Pushing, pressing and lifting a tile cutter's lever all happen through the grip at its end, often with wet or gloved hands. This part is that grip.

- It fits the end of a zinc-plated steel tube, 15 mm in outside diameter, with at least 60 mm of free length.
- The hand presses down with up to 200 N to snap a tile, and pushes along the tube while scoring.
- It must not pull off when the handle is lifted, and must cover the tube's sawn end.
- At its lowest, the tube's axis passes 30 mm above a fixed frame. Nothing may reach that far from the axis.
- Grit, damp and sweat.
- 20,000 a year, put on by hand without screws.

A round head fills the palm for pressing, and a slimmer neck gives the fingers a place to hold when lifting. The head is 37.5 mm across and 27 mm long, which keeps 11 mm clear of the frame. The neck is 25 mm across and 26 mm long.

I mould it in TPE, which is soft to press on and can stretch over the tube. The bore tapers from 14.8 mm at the mouth to 13.9 mm at its floor, so it starts easily on the 15 mm tube and grips harder as it goes home. That gives 50 mm of engagement with no screw or glue. A 3 mm end wall covers the sawn edge.

A solid head would be thick and would sink as it cools. A ring-shaped core from the shoulder leaves an outer wall of about 3 mm round the inner sleeve. Bore and core both draw from the neck's side, so the mould needs no slides.

The part in CadQuery (millimetres):

```python
"""Handle knob. z = 0 is the shoulder; the head lies above it."""

import cadquery as cq

KNOB_D, KNOB_L, NECK_D, NECK_L = 37.5, 27, 25, 26
KNOB_FLOOR, KNOB_BORE = 24, (14.8, 13.9)  # the soft knob's bore at its mouth and floor


def outline(*corners):
    """A face from its corners (x, y), or (x, y, radius) where they are rounded."""
    points = [c[:2] for c in corners]
    sketch = cq.Sketch().polygon(points + points[:1])
    for x, y, radius in (c for c in corners if len(c) == 3):
        sketch.reset().vertices(cq.selectors.NearestToPointSelector((x, y, 0))).fillet(radius)
    return sketch.reset()


def turned(*corners):
    """The outline (radius, height) revolved about the z axis."""
    return cq.Workplane("XZ").placeSketch(outline(*corners)).revolve(360, (0, 0, 0), (0, 1, 0))


head, neck, floor = KNOB_D / 2, NECK_D / 2, KNOB_FLOOR
knob = turned((0, KNOB_L), (head - 0.6, KNOB_L, 4.5), (head, 3.5), (head, 0, 2.4), (head - 2.7, 0),
              (head - 3.3, floor, 1), (neck + 0.5, floor, 1),  # cored from the shoulder
              (neck - 0.5, -NECK_L, 2), (KNOB_BORE[0] / 2, -NECK_L), (KNOB_BORE[1] / 2, floor), (0, floor))

result = knob
```
